The upper and lower shells of an aircraft body meet edge to edge along the leading edge. On the right side something must back that seam from inside and join the two. That is this part.

Datum: nose centre line, with the seam in the chord plane. The shells' inner faces meet at about these points (out / aft): 0 / -10, 100 / 20, 200 / 115, 300 / 274, 400 / 478, 500 / 639, 600 / 741, 650 / 777. Above and below the seam they curve away to the body's loft. The strip runs from the centre line to a rib whose inner face is at 651.

Steel ballast plates stand behind it, with front corners at 59 / 17, 104 / 42 and 135 / 67.

It sees the air's pressure, about 1.9 kPa at top speed, and knocks from a landing net. One per aircraft, 20 a year.

The seam lies in one plane, so the strip can be flat and cut to the curve in plan; nothing has to be bent. I choose 9 mm plywood, which bonds well and weighs little.

Its front edge does the work. It is routed from both sides to a section that follows the two inner faces, with 0.14 mm left for glue. Each shell then gets 4.5 mm of bonded height beside the seam, all the way from the nose to the rib.

Measured square to the edge, the strip is 14 mm wide. That leaves it more than 1 mm clear of the nearest ballast corner. The laser cuts the outline first, and the router then shapes only the front. The wood is varnished except where it is glued.

The model, in CadQuery:

```python
"""Right chine strip."""

import math
import cadquery as cq

STATION = 100  # the rows below hold one value for each station out from the centre line, and run on straight
LEAD = [-20, 8, 103, 260, 486, 648, 745, 809, 855, 893, 928, 963]
TRAIL = [1842, 1842, 1842, 1842, 1842, 1842, 1840, 1834, 1827, 1820, 1812, 1804]
BELLY = [10.2, 10, 9.4, 8.2, 6.6, 5.3, 4.6, 4.5, 4.5, 4.5, 4.5, 4.5]  # per cent of the chord
ENGINE_BULGE = [64, 58, 22, 0, 0, 0, 0, 0, 0, 0, 0, 0]
CROWN = 10.5  # per cent of the chord
FOIL = {1: (2.05, 0.7, 1.8, 5.4), -1: (1.6, 0.55, 2.6, 3.7)}  # above, below: aft slope, straight from, nose fullness, hollow
TIP_X, TIP_ROUND, TIP_LEAD, TIP_TRAIL = 2083, 150, 120, 90
SINK = 1.5  # the mould line starts past the parting, which gives the rims their draft
BODY_INSIDE = -1
BOND, SEAM = 0.14, 0.17  # glue lines: on a face, and between the rims of two skins
RIM = SEAM / 2
ROOT_X = 660
THICK_PLY = 9
STRIP_W = 14


def faired(row, x):
    """A fair curve that follows a row of station values, without quite meeting them."""
    k, t = divmod(abs(x) / STATION, 1)
    a, b, c, d = (row[abs(i)] if i < len(row) else row[-1] + (row[-1] - row[-2]) * (i - len(row) + 1) for i in range(int(k) - 1, int(k) + 3))
    return (a * (1 - t) ** 3 + b * (3 * t**3 - 6 * t * t + 4) + c * (-3 * t**3 + 3 * t * t + 3 * t + 1) + d * t**3) / 6


def foil(u, side, full):
    """The aerofoil, of height 1; it sinks away as a tip rounds off."""
    slope, straight, nose, hollow = FOIL[side]
    return full * (slope * (1 - u) - max(1 - u / straight, 0) ** 3 * (slope - nose * u**0.5 + hollow * u)) - (1 - full) * u * (1 - u)


def fullness(span, tip, length):
    return math.sqrt(1 - (max(span - tip + length, 0) / length) ** 2)


def wing_line(x, u, side):
    """The mould line of body and wing at x and at the share u of the chord: (y, height from the chord plane)."""
    full = fullness(abs(x), TIP_X, TIP_ROUND)
    lead, trail = faired(LEAD, x) + TIP_LEAD * (1 - full), faired(TRAIL, x) - TIP_TRAIL * (1 - full)
    depth = (trail - lead) * (CROWN if side > 0 else faired(BELLY, x)) / 100
    return lead + (trail - lead) * u, depth * foil(u, side, full) + (side < 0) * faired(ENGINE_BULGE, x) * u * u - SINK


def skin_point(line, x, u, side, out):
    """The point that stands out from the mould line, and the normal there."""
    (y, z), (ya, za), (yb, zb) = line(x, u, side), line(x + 1e-3, u, side), line(x, u + 1e-6, side)
    n = cq.Vector(1, (ya - y) * 1e3, (za - z) * 1e3).cross(cq.Vector(0, (yb - y) * 1e6, (zb - z) * 1e6)).normalized()
    return cq.Vector(x + n.x * out, y + n.y * out, side * (z + n.z * out)), cq.Vector(n.x, n.y, side * n.z)


def nose_point(x, z, side, inside):
    """The point of a skin's inner face, less the glue line, that stands z from the parting; and the normal there."""
    low, high = 1e-6, 0.1
    for _ in range(30):
        point, normal = skin_point(wing_line, x, (low + high) / 2, side, inside - BOND)
        low, high = ((low + high) / 2, high) if side * point.z < z else (low, (low + high) / 2)
    return point, normal


def strip_front(x, z, side, inside):
    point, normal = nose_point(x, z, side, inside)
    return point.y + (point.x - x) * normal.x / normal.y


def strip_plan(x, inside, width):
    """Front and back of a level strip that lies in the leading edge."""
    front = max(strip_front(x, 0, side, inside) for side in (1, -1))
    return front, front + width * math.hypot(1, faired(LEAD, x + 0.5) - faired(LEAD, x - 0.5))


def edge_strip(x0, x1, inside, width):
    """Its front edge is shaped to both skins, and laps their seam."""

    def section(x):
        front, back = strip_plan(x, inside, width)
        upper, lower = ([(strip_front(x, z, side, inside), side * z) for z in (THICK_PLY / 4, THICK_PLY / 2)] for side in (1, -1))
        return (
            cq.Workplane("YZ", origin=(x, 0, 0))
            .moveTo(front, 0)
            .threePointArc(*upper)
            .lineTo(back, THICK_PLY / 2)
            .lineTo(back, -THICK_PLY / 2)
            .lineTo(*lower[1])
            .threePointArc(lower[0], (front, 0))
            .close()
            .val()
        )

    return cq.Workplane(obj=cq.Solid.makeLoft([section(x0 + (x1 - x0) * k / 32) for k in range(33)]))


def make_left_chine_strip():
    """Round the body's leading edge"""
    return edge_strip(RIM, ROOT_X - THICK_PLY - 2 * BOND, BODY_INSIDE, STRIP_W)


result = make_left_chine_strip().mirror("YZ")
```
